- Locks a prosthetic forearm at chosen angles. It slides along the forearm and is drawn back by a thumb knob or a cord.
- Datum: the elbow's axle; x along the forearm, z up.
- Axle: 7.9 mm, at (0, 0). It should also end the bolt's 3.6 mm travel both ways.
- Guide rod: 6 mm, at (56, -2), fixed in the forearm.
- Two notched sectors stand 3.6 mm apart with the bolt between them. A pressed-in 3 mm pin enters their notches at x = 16.8.
- Return spring: hooks on a 3 mm grooved pin at (88, -2).
- Cord: tied on near (42, -2.5). It runs up and forward to two holes in the top of the forearm's shell, near (76, 40).
- Knob: above x = 117, with a pocket 7.3 x 3.25 mm that opens downward at z = 30.3.
- Where it passes the elbow's cup, z = -8.5 to 3.7 is free.
- Load: 10.6 N m about the axle, so 630 N on the pin and 190 N on the rod.
- 400 a year.

Everything the bolt touches lies in one plane, so it can be a flat profile. I laser-cut it from 3 mm C45, which leaves 0.3 mm to each sector, and then drill and ream the two pin holes. The laser leaves these out, as it would give them a skin too hard for the reamer.

Two slots guide it. The one round the axle is just long enough for 3.6 mm of travel, so the axle stops the bolt at both ends. The one round the rod leaves room for 4.8 mm and never stops it.

Between pin and rod the bolt works as a beam. At the pin the moment is 190 N × 39 mm = 7.4 N m. The bar is 13 mm deep there, and less the hole it sees about 95 MPa, well within C45. Further out it runs from z = -8 to 3.2 to pass through the cup.

At the far end it turns up into a tang 7 mm wide, which enters the knob's pocket by 5 mm for gluing. A 3 mm eye takes the cord. The cord pulls at about 51° to the line of travel, so some 60% of the pull (cos 51°) draws the bolt and nearly 80% (sin 51°) lifts it. The eye lies between axle and rod, which share that lift, so a pull hardly tilts the bolt.

The model, in FreeCAD:

```python
"""Lock bolt. The profile lies in XY with the axle at the origin: x runs along the forearm, y is the brief's z, and the thickness runs from z = 0 to 3."""

import FreeCAD as App
import Part
from FreeCAD import Vector
from math import sin, tan

PRESS = 0.03

LOCK_PIN_R = 16.8
LOCK_PIN_D = 3
BOLT_T, BOLT_TRAVEL, BOLT_TOP, BOLT_BOTTOM = 3, 3.6, 3.2, -8
AXLE_D = 8
ROD_AT = (56, -2)
ROD_D = 6
KNOB_X = 117
TANG_W = 7
TANG_TOP = 35.4
SPRING_PIN, CORD_EYE = (88, -2), (42, -2.5)
BOLT_HOLES = [(LOCK_PIN_D - PRESS, (LOCK_PIN_R, 0)), (LOCK_PIN_D, SPRING_PIN)]


def corners(points):
    """A closed outline as (start, middle of an arc or None, end). A third number is a corner's chamfer, or below 0 its radius."""
    cuts = []
    for before, here, after in zip(points[-1:] + points[:-1], points, points[1:] + points[:1]):
        p, size = Vector(here[0], here[1], 0), here[2] if len(here) > 2 else 0
        a = (Vector(before[0], before[1], 0) - p).normalize()
        b = (Vector(after[0], after[1], 0) - p).normalize()
        half = a.getAngle(b) / 2
        back = size if size >= 0 else -size / tan(half)
        middle = p + (a + b).normalize() * (-size / sin(half) + size) if size < 0 else None
        cuts.append((p + a * back, middle, p + b * back))
    runs = [run for cut, following in zip(cuts, cuts[1:] + cuts[:1]) for run in (cut, (cut[2], None, following[0]))]
    return [run for run in runs if (run[0] - run[2]).Length > 1e-6]


def face_of(runs):
    edges = [Part.LineSegment(a, b).toShape() if middle is None else Part.Arc(a, middle, b).toShape() for a, middle, b in runs]
    return Part.Face(Part.Wire(edges))


def outline(points):
    return face_of(corners(list(points)))


def slot(x1, x2, y, r):
    """A slot along x between the end centres x1 and x2."""
    return face_of([
        (Vector(x1, y - r, 0), None, Vector(x2, y - r, 0)),
        (Vector(x2, y - r, 0), Vector(x2 + r, y, 0), Vector(x2, y + r, 0)),
        (Vector(x2, y + r, 0), None, Vector(x1, y + r, 0)),
        (Vector(x1, y + r, 0), Vector(x1 - r, y, 0), Vector(x1, y - r, 0)),
    ])


def pad(face):
    return face.extrude(Vector(0, 0, BOLT_T))


def bore(d, at):
    return Part.makeCylinder(d / 2, BOLT_T, Vector(at[0], at[1], 0))


x, z = ROD_AT
left, right, top = KNOB_X - TANG_W / 2, KNOB_X + TANG_W / 2, TANG_TOP
bar = outline([(-11, -7.5, -6), (6, -7.5), (9, BOLT_BOTTOM), (96, BOLT_BOTTOM, -8), (right, 21, -10), (right, top, -1), (left, top, -1), (left, 23, -6),
               (91, BOLT_TOP + 1, -6), (62, BOLT_TOP + 1), (58, BOLT_TOP),
               (26, BOLT_TOP), (6, 7.5, -6), (-11, 7.5, -6)])
axle_slot = slot(-BOLT_TRAVEL + 0.1, -0.1, 0, AXLE_D / 2 + 0.05)
rod_slot = slot(x - BOLT_TRAVEL - 0.5, x + 0.5, z, ROD_D / 2 + 0.1)

bolt = pad(bar).cut([pad(axle_slot), pad(rod_slot), bore(3, CORD_EYE)] + [bore(d, at) for d, at in BOLT_HOLES])

result = bolt
Part.show(result)
```
